- Bridges two tilting arms above a pan housing and carries two cameras side by side.
- Datum: where the tilt axis crosses the centre plane.
- Arms: flat inner faces 99 to each side, 88 long fore and aft, rising to 84 above the axis. Each has four countersunk holes for M4, 78 above the axis, 11 and 33 before and behind it.
- Cameras: flat undersides 84 up, with M4 threads 60 and 77 to each side, 30 before and behind. Together with their shield they weigh about 4 kg; shocks reach 3 g, 118 N.
- A microphone holder stands on top, 35 forward; its three screws, at the centre and 28 to each side, come from below.
- Pan housing: stays still while this part swings from 30° down to 90° up. Its back is flat, 72 behind the axis. Its ends lie 92 out, with 14 mm chamfers. No contact anywhere.
- Rain and sun. 150 a year.

Looking straight up, this plate lies behind the pan housing, and that sets its thickness. The top is fixed at 84, so 7 mm puts the underside at 77 and leaves 5 mm to the housing's back. A 12 mm plate would touch.

Seven is enough for strength: 118 N at mid-span over 198 mm gives 5.8 N m, and on 88 × 7 that is 8 MPa.

It is too little for threads in the ends, where M4 at 78 would reach down to 76 and break out of the underside. So the last 6 mm are 17 deep and run into the plate by a 10 mm slope. Each end takes four M4 threads, and the slopes pass over the housing's chamfered ends.

The eight camera screws are countersunk from below, so their heads stay out of the 5 mm gap. Three plain 3.4 mm holes serve the microphone holder. Milling from 6061 plate makes slopes and plate one piece; paint protects it.

The part in build123d (millimetres):

```python
"""Yoke plate."""

from functools import cache
from build123d import *

def mirrored(half):
    """A whole outline or section from its right half."""
    return [(-x, y) for x, y in half[::-1] if x] + half


PITCH = {3: 0.5, 4: 0.7, 5: 0.8, 6: 1, 8: 1.25, 12: 1.5, 16: 1.5, 22: 1.5, 30: 1.5}
CLEAR = {3: 3.4, 4: 4.5, 5: 5.5, 6: 6.6, 8: 9}
ARM_X = 99
ARM_HALF = 44
YOKE_TOP, YOKE_T, GUSSET, GUSSET_LAND = 84, 7, 10, 6
ARM_SCREWS = [(y, 78) for y in (-33, -11, 11, 33)]
MIC_SCREWS = [(x, -35) for x in (-28, 0, 28)]
YOKE_SCREWS = [(x, y) for x in (-77, -60, 60, 77) for y in (-30, 30)]
DOWN = (Align.CENTER, Align.CENTER, Align.MAX)


def level(z):
    return Plane.XY.offset(z)


def front(y):
    """x and z across, the normal forward, to -y."""
    return Plane.XZ.offset(-y)


def beside(x):
    """y and z across, the normal to the right."""
    return Plane.YZ.offset(x)


def at(plane, spots=((0, 0),), way=1):
    """Places on a plane, their z along its normal or, with way = -1, against it."""
    return [plane.location * Location((*spot, 0), (0 if way > 0 else 180, 0, 0)) for spot in spots]


def holes(seats, d, depth):
    with Locations(*seats):
        Cylinder(d / 2, depth, align=DOWN, mode=Mode.SUBTRACT)


def tapped(seats, d, depth):
    """Blind threads, with the tap drill's hole beyond them."""
    holes(seats, d, depth)
    holes(seats, d - PITCH[d], depth + 2.5 * PITCH[d])


def countersunk(seats, d, depth):
    """For ISO 10642 screws."""
    with Locations(*seats):
        Cone(CLEAR[d] / 2, 1.12 * d, 1.12 * d - CLEAR[d] / 2, align=DOWN, mode=Mode.SUBTRACT)
    holes(seats, CLEAR[d], depth)


def prism(plane, outline, depth, radius=0, mode=Mode.ADD):
    """An outline with rounded corners, extruded along the plane's normal."""
    with BuildSketch(plane) as section:
        Polygon(*outline, align=None)
        if radius:
            fillet(section.vertices(), radius)
    extrude(section.sketch, depth, dir=plane.z_dir, mode=mode)


@cache
def make_yoke_plate():
    under = YOKE_TOP - YOKE_T
    section = mirrored([(ARM_X - GUSSET_LAND - GUSSET, under), (ARM_X - GUSSET_LAND, under - GUSSET), (ARM_X, under - GUSSET), (ARM_X, YOKE_TOP)])
    with BuildPart() as plate:
        prism(front(ARM_HALF), section, 2 * ARM_HALF)
        for side in (-1, 1):
            tapped(at(beside(side * ARM_X), ARM_SCREWS, side), 4, 11.5)
        countersunk(at(level(under), YOKE_SCREWS, -1), 4, YOKE_T)
        holes(at(level(YOKE_TOP), MIC_SCREWS), CLEAR[3], YOKE_T)
    return plate.part


result = make_yoke_plate()
```
